The top platform of a small indoor tracked robot ties its two side plates together and carries boards, sensors and 5 kg of equipment; while being loaded it may take all 49 N on its rear edge. From the robot's centre (x left, y rearward, mm) it takes M3 screws for the side plates at (±35, ±32) and (±35, ±64), the controller at (22.3, 26.2), (21.1, -22.1), (-29.7, 21.1) and (-29.7, -6.9), the battery box at (-3, 37) and (-3, 73), and 25 mm wide sensor brackets, centred at x = 0 and ±53.5, at (±7.5, -45), (±53.5, -54) and (±61, -54). Two line sensors hang at (±13.5, -77) and need sideways adjustment, plugs and leads must pass ahead of the controller and near the rear edge, the tracks run 8 mm below, and 2,000 are needed a year.

This is a flat plate with many holes, and 2,000 a year don't repay a die, so it is laser-cut from 2 mm aluminium 5052 and black anodised.

The width of 145 mm carries the outer sensor brackets, which reach 66 mm from the centre, with 6.5 mm to spare. The plate is 212 mm long and reaches y = 111. A load on that edge acts 47 mm behind the last side-plate screws: 49 x 47 / (138.6 x 2² / 6) = 25 MPa, far below the alloy's yield of about 190 MPa.

The line sensors share one slot, 34.2 mm long and 3.2 mm wide, so their spacing can be changed. Three 12 mm holes take grommets that protect the leads: two ahead of the controller and one at the rear. Spare 3.2 and 4.3 mm holes and slots take pupils' equipment. The corners have a 13 mm radius, so nobody handles a sharp one.

CAD program (CadQuery, mm):

```python
"""Deck."""

import math
import cadquery as cq

SHEET = 2  # thickness
M3_HOLE = 3.2
M4_HOLE = 4.3
DECK_W, DECK_L, DECK_R, DECK_Y = 145, 212, 13, 5
FLANGE_SCREWS = [(35, y) for y in (-64, -32, 32, 64)]
BRACKETS = [(53.5, -65.5), (0, -56.5), (-53.5, -65.5)]  # middle of the front face
BRACKET_SCREW_Y, BRACKET_SCREW_X = 11.5, 7.5
LINE_X = 13.5
LINE_Y = -77
UNO_AT = (2, 2)
UNO_HOLES = [(-20.3, -24.2), (-19.1, 24.1), (31.7, -19.1), (31.7, 8.9)]
BOX_AT = (-3, 55)
BOX_SCREWS = [(-18, 0), (18, 0)]
DECK_CORNER_SLOT, DECK_CORNER_HOLES = (54, 94, 14), [(63.5, 98), (62, 22)]
CABLE_HOLES = [(18, -34), (-18, -34), (0, 102)]
CABLE_HOLE_D = 12
DECK_SLOTS = [(0, LINE_Y, 2 * LINE_X + M3_HOLE + 4), (0, -65, 14), (0, -92, 30)]
DECK_FRONT_HOLES = [(x, -65) for x in (-22, 22)]
DECK_SPARE_HOLES = [(x, y) for x in (-58, 58) for y in (0, 45, 70)] + [(x, 88) for x in (-38, 38)]


def polar(radius, angle, centre=(0, 0)):
    return centre[0] + radius * math.cos(math.radians(angle)), centre[1] + radius * math.sin(math.radians(angle))


def bearing_of(a, b):
    return math.degrees(math.atan2(b[1] - a[1], b[0] - a[0]))


def on_deck(at, turn, points):
    return [polar(math.hypot(*p), bearing_of((0, 0), p) + turn, at) for p in points]


UNO_SCREWS = on_deck(UNO_AT, 180, UNO_HOLES)  # each takes the M3 stud of a pillar under the controller; on the second pillar the controller only rests, as one of its sockets leaves no room for a screw's head
BATTERY_SCREWS = on_deck(BOX_AT, 90, BOX_SCREWS)
DECK_SCREWS = [(s * x, y) for s in (1, -1) for x, y in FLANGE_SCREWS]
BRACKET_SCREWS = [(x + k * BRACKET_SCREW_X, y + BRACKET_SCREW_Y) for (x, y), pair in zip(BRACKETS, ((0, 1), (-1, 1), (-1, 0))) for k in pair]

deck = (
    cq.Workplane("XY")
    .box(DECK_W, DECK_L, SHEET, centered=(True, True, False))
    .edges("|Z")
    .fillet(DECK_R)
    .translate((0, DECK_Y, 0))
    .faces(">Z")
    .workplane(origin=(0, 0, 0))
    .pushPoints(DECK_SCREWS + BRACKET_SCREWS + UNO_SCREWS + BATTERY_SCREWS + DECK_FRONT_HOLES + DECK_SPARE_HOLES)
    .hole(M3_HOLE)
    .pushPoints([(i * x, DECK_Y + j * y) for x, y in DECK_CORNER_HOLES for i in (1, -1) for j in (1, -1)])
    .hole(M4_HOLE)
    .pushPoints(CABLE_HOLES)
    .hole(CABLE_HOLE_D)
)

x, y, length = DECK_CORNER_SLOT
for i in (1, -1):
    for j in (1, -1):
        deck = deck.pushPoints([(i * x, DECK_Y + j * y)]).slot2D(length, M3_HOLE, -45 * i * j).cutThruAll()
for x, y, length in DECK_SLOTS:
    deck = deck.pushPoints([(x, y)]).slot2D(length, M3_HOLE).cutThruAll()

result = deck
```
